A large open wall clock needs an outer hoop that frames it and ties its numerals together. All radii are from the clock's centre.

- Four steel numerals at 12, 3, 6 and 9 end on the hoop's front, at radii of 328 to 329.5 mm. They are the only link to the rest of the clock. The 6 is 46 mm wide.
- Behind the 12, a steel hanger arm 16 mm wide and 2 mm thick is welded to the hoop's back, centred on radius 327 mm. Three steel wall stubs join the back at the same radius.
- The hanger brings in 77 N, four times the clock's weight.
- Between numerals the hoop is unsupported, and must not feel floppy when the clock is lifted by it.
- It should look slender from the front and weigh 0.6 kg at most.
- Dry indoor use; 2,000 a year.

Everything meets this hoop at radius 327 mm, so that is its centreline. I use 6 mm mild steel rod, rolled to a hoop 660 mm outside. It welds readily to the steel numerals, arm and stubs.

The quarter spans between numerals need stiffness out of the plane. Round rod of 6 mm has a second moment of 64 mm⁴; a flat strip that looks just as slender, 6 × 2 mm, has 4. The rod hoop weighs 0.46 kg. In 8 mm rod it would be 0.81 kg, over the limit.

Round rod also gives a crown for the flat numerals to lie on, with a groove beside it that takes a weld from behind. The ends are butt welded and dressed flush, and the seam goes behind the 6. The hoop is then trued on a mandrel, and black powder goes on after the frame is welded.

The part in FreeCAD (millimetres):

```python
"""Outer ring."""

import FreeCAD as App
import Part
from FreeCAD import Vector

OUTER_D = 660
ROD_D = 6
OUTER_R = (OUTER_D - ROD_D) / 2
radius = OUTER_R

result = Part.makeTorus(radius, ROD_D / 2, Vector(0, 0, ROD_D / 2), Vector(0, 0, 1))

Part.show(result)
```
